Each propeller of an eight-rotor drone is held on its motor by one of these, 200 a year in all. It screws onto an M6 stud that stands 10 mm proud of a washer, whose upper face is 17 mm across. Separate pins drive the propeller, so the part sees only the clamping force and up to 24 N of thrust, while spinning at 6,000 rpm outdoors. Technicians must be able to tighten and release it at the landing pad with the simplest possible tool, and it must not upset the rotor's balance.

At 6,000 rpm the part has to be light and symmetrical, so I turn it from 7075-T6 bar. Its 17 mm base matches the washer's face.

The M6 thread is 12 mm deep in a hole drilled to 14 mm, so the stud's 10 mm engages fully and never bottoms. Nothing in the nut's shape keeps it from working loose, and on half of the rotors each spin-up tends to undo it. So thread locker of a grade that hand tools can release goes on the clean stud at every fitting, and cures before flight. Above a 5 mm straight skirt the body tapers on a 40 mm radius to 8 mm near the tip, which takes off metal mostly where there is no thread to support. The height is 24 mm.

Hexagon flats would need another milling operation and a spanner. A 3 mm cross hole at 19 mm height takes a plain rod instead. It passes right through the axis, so balance is kept, and 2 mm of solid metal remains between it and the drilled hole, whose 118° point reaches 1.5 mm beyond the 14 mm. It is drilled in a jig after turning.

The part in OpenSCAD (millimetres):

```openscad
// Prop nut.

$fn = 96;
eps = 0.01;

M6 = 6;
M6_CORE = 5;
M6_POINT = 1.5;  // height of the 118° drill's point

NUT_D = 17;
NUT_H = 24;
NUT_SKIRT = 5;
NUT_TIP_D = 8;
NUT_TIP_Z = 22;
NUT_FLANK_R = 40;

NUT_THREAD = 12;
NUT_DRILLED = 14;
TOMMY_D = 3;
TOMMY_Z = 19;

// Points of an arc about c, without its end point
function arc(c, r, from, to, steps) = [
    for (i = [0 : steps - 1])
        let (a = from + (to - from) * i / steps)
            c + r * [cos(a), sin(a)]
];

function angle(c, p) = atan2(p[1] - c[1], p[0] - c[0]);

module profile() {
    skirt = [NUT_D / 2, NUT_SKIRT];
    tip = [NUT_TIP_D / 2, NUT_TIP_Z];

    // The flank bulges outwards, its centre lies beyond the axis
    chord = tip - skirt;
    inward = [-chord[1], chord[0]] / norm(chord);
    flank_c = (skirt + tip) / 2
        + inward * sqrt(pow(NUT_FLANK_R, 2) - pow(norm(chord) / 2, 2));

    // The domed tip is level at the axis
    tip_h = NUT_H - NUT_TIP_Z;
    tip_r = (pow(tip[0], 2) + pow(tip_h, 2)) / (2 * tip_h);
    tip_c = [0, NUT_H - tip_r];

    polygon(concat(
        [[0, 0], [NUT_D / 2, 0]],
        arc(flank_c, NUT_FLANK_R, angle(flank_c, skirt), angle(flank_c, tip), 24),
        arc(tip_c, tip_r, angle(tip_c, tip), 90, 24),
        [[0, NUT_H]]
    ));
}

module core_drill() {
    rotate_extrude()
        polygon([
            [0, -eps],
            [M6_CORE / 2, -eps],
            [M6_CORE / 2, NUT_DRILLED],
            [0, NUT_DRILLED + M6_POINT]
        ]);
}

module nut() {
    difference() {
        rotate_extrude() profile();

        // thread locker goes on the stud at every fitting
        translate([0, 0, -eps])
            cylinder(d = M6, h = NUT_THREAD + eps);
        core_drill();

        // tommy bar hole
        translate([0, 0, TOMMY_Z])
            rotate([0, 90, 0])
                cylinder(d = TOMMY_D, h = NUT_D + 2, center = true);
    }
}

nut();
```
